A vessel's wing folds about a cross axis. Its turning gear sits in a housing carried between two side pieces; this is the port one.

Datum: the fold axis, x forward, z up, in mm.
- Pivot journal: 20 mm spigot, four M6 screws on a 36 mm circle.
- Housing, flat-sided, centred at (-80, 5): M6 threads at ±25, ±29 from its centre, and 8 mm dowels at (48, 28) and (-48, -28) from it.
- Pin of the folding link, 20 mm, at (53, -146).
- Plate carrying an electronics pod: M6 threads at (196, 15) and (196, 83).
- Sideways room: 12 mm, and 10.5 mm round the pivot. No screw head may project.
- Inductive switch, 12 mm across, fixed to the hull 1.5 mm off the piece's outer face. It must face metal when the wing has folded 89° aft, and none when the wing is up. With the wing folded it faces the spot that is at (-211, -52) when the wing is up.
- A 1 kN blow at mid-wing puts 680 N m into this piece at the housing, and 6.7 kN on the link pin.
- Sea water; 50 a year.

With 10.5 mm of room at the pivot, the piece is a flat plate of 10 mm. It is laser-cut from 6061-T6 and anodised, and the six M6 screws into housing and pod plate are countersunk.

Screws in clearance holes would slip under the blow, so the dowels carry the moment. They are 111 mm apart, so each takes 680 / 0.111 = 6.1 kN, or 122 MPa of shear in an 8 mm dowel. Their holes are bored to 8.03 mm on the mill, in one setting with the 20 mm holes for pivot and link pin, because a laser edge is not true enough for a fit.

The link pin presses on its hole with 6,700 / (20 × 10) = 34 MPa. The plate ends in a 28 mm radius round it, leaving 18 mm of metal. The outline joins the fixing points with rounded inner corners, and runs on in a tail aft, which comes to lie before the switch when the wing is folded, and a nose forward.

CAD program (CadQuery, mm):

```python
"""Port cheek, drawn in the side view: x forward, y up, with the fold axis at (80, 1880). z = 0 is the outer face, and z runs inboard."""

import math
import cadquery as cq

FOLD = cq.Vector(80, 1880)
CRANK = 155
CRANK_ANGLE = -70
TRUNNION_SPIGOT = 20
TRUNNION_CIRCLE = 36
PLATE = 10
WORM_Z = 1885
CHEEK_SCREWS = (50, 58)
CHEEK_DOWEL, DOWEL_AT, DOWEL_PLAY = (8, 20), cq.Vector(48, 28), 0.03  # two dowels a side, in opposite corners of the housing, carry the wing's moment into the cheeks
DRIVER_X = 282
DRIVER_PLATE = 12
DRIVER_SCREWS = (1895, 1963)
SIDES = (1, -1)


def polar(radius, angle):
    return cq.Vector(radius * math.cos(math.radians(angle)), radius * math.sin(math.radians(angle)))


CRANK_PIN = FOLD + polar(CRANK, CRANK_ANGLE)


def belt(*circles):
    """The outline of a belt laid anticlockwise round circles (x, y, radius); it passes inside those of negative radius."""
    centres, radii = [cq.Vector(c[0], c[1]) for c in circles], [c[2] for c in circles]
    spans = [b - a for a, b in zip(centres, centres[1:] + centres[:1])]
    normals = [math.degrees(math.atan2(s.y, s.x) - math.acos((p - q) / s.Length)) for s, p, q in zip(spans, radii, radii[1:] + radii[:1])]
    outline = cq.Workplane("XY")
    for k, (centre, radius) in enumerate(zip(centres, radii)):
        sweep = (normals[k] - normals[k - 1]) % 360 - 360 * (radius < 0)
        start, middle, end = [centre + polar(radius, normals[k - 1] + sweep * t) for t in (0, 0.5, 1)]
        outline = outline.lineTo(start.x, start.y) if k else outline.moveTo(start.x, start.y)
        outline = outline.threePointArc((middle.x, middle.y), (end.x, end.y))
    return outline.close()


def cheek_screws():
    """On the outer face of the cheek."""
    return [(a * CHEEK_SCREWS[0] / 2, WORM_Z + b * CHEEK_SCREWS[1] / 2) for a in SIDES for b in SIDES] + [(DRIVER_X - DRIVER_PLATE / 2, z) for z in DRIVER_SCREWS]


def cheek_dowels():
    """On the face where housing and cheek meet."""
    return [(way * DOWEL_AT.x, WORM_Z + way * DOWEL_AT.y) for way in SIDES]


def make_cradle_cheek():
    part = belt(
        (CRANK_PIN.x, CRANK_PIN.y, 28),
        (268, 1812, 24),
        (386, 1902, 14),
        (296, 1969, 15),
        (266, 1969, 15),
        (172, 1958, -30),
        (20, 1956, -28),
        (-32, 1940, 16),
        (-72, 1934, 18),
        (-122, 1890, 18),
        (-165, 1887, -20),
        (-196, 1849, 14),
        (-60, 1826, 20),
        (50, 1770, -30),
    ).extrude(PLATE)

    # trunnion spigot and its screws
    part = (
        part.faces(">Z").workplane(origin=(FOLD.x, FOLD.y, PLATE))
        .hole(TRUNNION_SPIGOT)
        .polarArray(TRUNNION_CIRCLE / 2, 45, 360, 4)
        .hole(6)
    )

    # crank pin and dowels
    part = (
        part.faces(">Z").workplane(origin=(0, 0, PLATE))
        .pushPoints([(CRANK_PIN.x, CRANK_PIN.y)])
        .hole(20)
        .pushPoints(cheek_dowels())
        .hole(CHEEK_DOWEL[0] + DOWEL_PLAY)
    )

    # seats for ISO 10642 heads; y runs down when the outer face is seen from outside
    return (
        part.faces("<Z").workplane(origin=(0, 0, 0))
        .pushPoints([(x, -y) for x, y in cheek_screws()])
        .cskHole(1.1 * 6, 2.24 * 6, 90)
    )


result = make_cradle_cheek()
```
